A roller frame under a mower's head sets the cutting height. This is its right side plate. Datum: the height pivot's axis, x rearward and z up in mm, on the head's outer face.

- It turns on a 16 mm bush, 6.5 long, at the datum. A like bush on the head at (148, 204) guides it and ends its swing: 14 degrees, roller downward.
- Ground roller: M10 screw at (180, -13.55), load 0.4 kN, three times that in bumps.
- Scraper, welded on: (232, 14).
- Cross tube, 33.7 diameter: axis at (78, 392), end 64 inboard, mitred at 45 degrees about a line falling rearward at 31.5 degrees.
- The hood's edge, from (78, 305) to (184, 216), must stay clear.
- Above z = 41, a belt guard leaves 17 outboard.
- Ahead of x = -21, the head's bumper tube, 5 to 37 outboard, runs down to z = -53.
- At the lowest setting the ground is at z = -58. The frame must slide over bumps.
- 150 a year.

Everything but the cross tube lies in one plane beside the head, so this is one 5 mm S355 plate, laser-cut and folded twice.

The pivot hole is 16.3 mm. Round it runs a curved slot, 16.4 mm wide at 252 mm radius, whose ends stop the swing at 0 and 14 degrees. The bushes are 6.5 mm long, so the plate keeps 1.5 mm of side play when their screws are tight.

The top is an ear bent 45 degrees inward. The fold lies above the hood's edge, and the ear meets the tube's mitre flat, ready for a weld all round.

The bottom edge is folded outward into a skid, 208 mm long and reaching 28 mm out. Its underside runs 11 mm above the ground at the lowest setting: it slides over bumps but leaves the load to the roller. Its front end is cut square, but lies 6 mm higher than the bumper ahead, which meets the bumps first. It lies well below the belt guard. Both bends have a 6 mm inside radius.

The model, in build123d:

```python
"""Right cheek. x runs rearward, y up and z inboard from the plate's outer face.

The height pivot's axis is at (-866, 58), and the head's outer face at z = 6.
"""

import math
from build123d import *

CLEAR = {3: 3.4, 4: 4.5, 5: 5.5, 6: 6.6, 8: 9, 10: 11, 12: 13, 16: 17}
HEIGHT_PIVOT = (-866, 58)
HEIGHT_RANGE = 14
DRUM_D = 88.9
GROUND_ROLLER = (-686, DRUM_D / 2)
CHEEK_T = 5
EAR_LINE, EAR_ANGLE, SKID_LINE, CHEEK_R = [(-618, 266), (-812, 385)], 45, [(-868, 22), (-660, 22)], 6
CHEEK_OUTLINE = [*SKID_LINE, (-622, 70, 20), (-630, 130, 60), *EAR_LINE, (-824, 112, 30), (-886, 78, 12), (-886, 40, 10)]
GUIDE_BOLT, PIVOT_BUSH = (-718, 262), (10.2, 16, 6.5)
TOP_TUBE = (-788, 450)


def polar(p, r, angle):
    return (p[0] + r * math.cos(math.radians(angle)), p[1] + r * math.sin(math.radians(angle)))


def heading(a, b):
    return math.degrees(math.atan2(b[1] - a[1], b[0] - a[0]))


def swung(p, centre, angle):
    return polar(centre, math.dist(p, centre), heading(centre, p) + angle)


def outline(corners):
    """A face bounded by the corners, each rounded by its third number."""
    ends = []
    for before, here, after in zip(corners[-1:] + corners[:-1], corners, corners[1:] + corners[:1]):
        p = Vector(here[:2])
        if len(here) == 2:
            ends.append([p])
            continue
        u, v = (Vector(before[:2]) - p).normalized(), (Vector(after[:2]) - p).normalized()
        half, r = math.acos(u.dot(v)) / 2, here[2]
        ends.append([p + u * (r / math.tan(half)), p + (u + v).normalized() * (r / math.sin(half) - r), p + v * (r / math.tan(half))])
    edges = [Edge.make_three_point_arc(*e) for e in ends if len(e) == 3]
    edges += [Edge.make_line(a[-1], b[0]) for a, b in zip(ends, ends[1:] + ends[:1]) if (a[-1] - b[0]).length > 1e-6]
    face = Face(Wire(edges))
    return face if face.normal_at().Z > 0 else -face


def beyond_bend(base, a, b, angle, t, r=None):
    """The bend's axis and the flange's plane for the edge a-b of a sheet on base; the flange's x runs from b to a."""
    r, start = r or t, base.from_local_coords(b)
    along = (base.from_local_coords(a) - start).normalized()
    axis = Axis(start + base.z_dir * (r + t if angle > 0 else -r), along * math.copysign(1, angle))
    up = base.z_dir.rotate(Axis((0, 0, 0), axis.direction), abs(angle))
    return axis, Plane(axis.position - up * (r + t if angle > 0 else -r), along, up)


def fold(base, a, b, angle, t, length=0, r=None):
    """Adds a bend on the edge a-b and a square flange of that length; gives the flange's plane."""
    axis, flange = beyond_bend(base, a, b, angle, t, r)
    end = [base.from_local_coords((*p, z)) for p, z in ((a, 0), (b, 0), (b, t), (a, t))]
    add(Solid.revolve(Face(Wire.make_polygon(end)), abs(angle), axis))
    if length:
        add(Solid.make_box(math.dist(a, b), length, t, flange))
    return flange


def holes(points, d):
    """Round holes in the open sketch."""
    add([Face(Wire.make_circle(d / 2, Plane((*p, 0)))) for p in points], mode=Mode.SUBTRACT)


def ear(side):
    """The plane of a cheek's ear, and where the top tube's axis meets its inner face."""
    plane = beyond_bend(Plane.XY, *EAR_LINE, side * EAR_ANGLE, CHEEK_T, CHEEK_R)[1]
    inner = plane.offset(CHEEK_T if side > 0 else 0)
    depth = (inner.origin - Vector(TOP_TUBE)).dot(inner.z_dir) / inner.z_dir.Z
    return plane, Vector(*TOP_TUBE, depth)


side = 1

plane, meet = ear(side)
u, v, _ = plane.to_local_coords(meet)
with BuildPart() as part:
    with BuildSketch():
        add(outline(CHEEK_OUTLINE))
        holes([GROUND_ROLLER], CLEAR[10])
        holes([HEIGHT_PIVOT], PIVOT_BUSH[1] + 0.3)
        arc = Edge.make_three_point_arc(*[swung(GUIDE_BOLT, HEIGHT_PIVOT, HEIGHT_RANGE * k / 2) for k in range(3)])
        SlotArc(arc, PIVOT_BUSH[1] + 0.4, mode=Mode.SUBTRACT)
    extrude(amount=CHEEK_T)
    fold(Plane.XY, *SKID_LINE, -90 * side, CHEEK_T, 22, CHEEK_R)
    with BuildSketch(fold(Plane.XY, *EAR_LINE, side * EAR_ANGLE, CHEEK_T, r=CHEEK_R)):
        base = math.dist(*EAR_LINE)
        add(outline([(0, 0), (base, 0), (base, 28, 20), (u + 12, v + 32, 20), (u - 30, v + 32, 20), (u - 22, v - 30, 40), (0, 20, 20)]))
    extrude(amount=CHEEK_T)

result = part.part
```
